At the tip of a robot's screwdriver a thin steel tube, 3.94 mm outside, slides 4 mm up and down thousands of times a shift and must keep a small screw on its hole. This part guides it and stops it from dropping out. The nose it sits in is stainless steel, bored 5.5 mm with a 0.3 mm lead-in, with an end face 7.5 across; take that face as datum. Higher up the nose narrows to 3.2 mm, so spring and tube go in from below, before this part. At rest the tube's mouth is 12 mm below the face, and a collar on the tube, 5.2 across, must come to rest 6 mm above it, pressed down by a spring of 2.3 N. The tube also carries vacuum, so little air should leak past. One per tool, 300 a year.

Brass runs well against a stainless tube without grease, which phones wouldn't tolerate, so I turn the bush from C360 rod and ream its bore to 4.03 mm. With 0.06 mm of play the tube slides and leaks little air, but the press fit closes the bore by about 0.03 mm over its upper 6 mm. A 4 mm bore would keep only half the play there, and scatter in the fit could take the rest, so the tube might stick. It is in the nose by then, and no reamer can follow. The bore of 4.03 mm closes to about 4 mm in the nose, and keeps 0.09 mm of play below it.

Length decides how straight the tube points. The lead-ins leave 9.4 mm of guide. With 0.06 mm of play at its top and 0.09 at its foot, the tube tilts by (0.03 + 0.045) / 9.4 = 0.008, and the mouth, 8.4 mm below the guide, strays by 0.045 + 8.4 × 0.008 = 0.11 mm. Half the length would double the tilt.

Six of the 10 mm are pressed into the nose at 5.53, an interference of 0.03. The other four stand below the face at 6.5 mm, inside the nose's 7.5. The step between them, under 0.3 mm wide after its lead-in, marks the depth: when it reaches the face, the upper end is at 6 mm, where the collar rests. It covers no more than the nose's lead-in, so it can't stop the press, which needs a stop of its own. The tube's mouth still stands 4 mm clear of the bush at full travel.

The part in build123d (millimetres):

```python
"""Nose bush. z points up along the tube; the nose's end face, the datum, lies at z = -114."""

import math
from build123d import *

ORIGIN = [(0, 0)]
PITCH = {1.4: 0.3, 2: 0.4, 2.5: 0.45, 3: 0.5, 4: 0.7, 5: 0.8, 6: 1, 8: 1.25, 10: 1.5, 12: 1, 18: 1, 40: 1.5}  # fine from M12 on
LEAD_IN, COUNTERSINK = 0.5, 1.15  # the countersink takes ISO 10642 M2


def polar(radius, angle, centre=(0, 0)):
    return (centre[0] + radius * math.cos(math.radians(angle)), centre[1] + radius * math.sin(math.radians(angle)))


NOSE_BUSH = ([(6.5, -118), (6.5, -114), (5.53, -114), (5.53, -108)], [(4.03, -118), (4.03, -108)])  # the press fit closes the bore to about 4 in the nose
WAYS = {"+X": (1, 0, 0), "-X": (-1, 0, 0), "+Y": (0, 1, 0), "-Y": (0, -1, 0), "+Z": (0, 0, 1), "-Z": (0, 0, -1)}
LESS = Mode.SUBTRACT


def spot(axis, level, at=(0, 0)):
    return {"X": (level, *at), "Y": (at[0], level, at[1]), "Z": (*at, level)}[axis[-1]]


def facing(up, level, at=(0, 0), turn=0):
    """A place whose z points toward `up`, and whose x lies `turn` degrees round from the first axis across."""
    return Plane(spot(up, level, at), spot(up, 0, polar(1, turn)), WAYS[up]).location


def cylinder(axis, d, start, end, at=(0, 0), end_d=None):
    plane = Plane(facing(("+" if end > start else "-") + axis[-1], start, at, 17))
    return Solid.make_cone(d / 2, end_d / 2, abs(end - start), plane) if end_d else Solid.make_cylinder(d / 2, abs(end - start), plane)


def boss(axis, d, start, end, at=ORIGIN, end_d=None, mode=Mode.ADD):
    add([cylinder(axis, d, start, end, p, end_d) for p in at], mode=mode)


def bore(axis, d, start, end, at=ORIGIN, end_d=None):
    boss(axis, d, start, end, at, end_d, LESS)


def tap_drill(d):
    return round(d - PITCH[d] + 0.001, 2 if d < 3 else 1)


def machine(cuts):
    for cut in cuts:
        down = -1 if cut.up[0] == "+" else 1
        bore(cut.up, cut.d, cut.top, cut.top + down * cut.depth, cut.at)
        if cut.kind == "tap":
            bore(cut.up, tap_drill(cut.d), cut.top, cut.top + down * (cut.depth + 3 * PITCH[cut.d]), cut.at)
        if cone := {"seat": LEAD_IN, "countersink": COUNTERSINK}.get(cut.kind):
            bore(cut.up, cut.d + 2 * cone, cut.top, cut.top + down * cone, cut.at, cut.d)


def chamfered(profile, size=0.4):
    """The outside and the inside of a turned piece, (diameter, z) from its lower end up, with a lead-in on each square outer corner."""
    outside, inside = profile
    loop = [(d / 2, z) for d, z in outside + inside[::-1]]
    chains = ([], [])
    for k, here in enumerate(loop):
        before, after = loop[k - 1], loop[(k + 1) % len(loop)]
        a, b = math.dist(before, here), math.dist(here, after)
        square = ((here[0] - before[0]) * (after[1] - here[1]) - (here[1] - before[1]) * (after[0] - here[0])) > 0.99 * a * b
        c = min(size, round(min(a, b) / 3, 1))
        points = [tuple(h + (o - h) * c / run for h, o in zip(here, other)) for other, run in ((before, a), (after, b))] if square and here[0] > 1 else [here]
        chains[k >= len(outside)].extend((round(2 * r, 3), round(z, 3)) for r, z in points)
    return chains[0], chains[1][::-1]


def turn(profile):
    outside, inside = chamfered(profile)
    revolve(Face(Wire.make_polygon([(d / 2, 0, z) for d, z in outside + inside[::-1]])), Axis.Z)


profile = NOSE_BUSH
cuts = ()

with BuildPart() as piece:
    turn(profile)
    machine(cuts)

result = piece.part
```
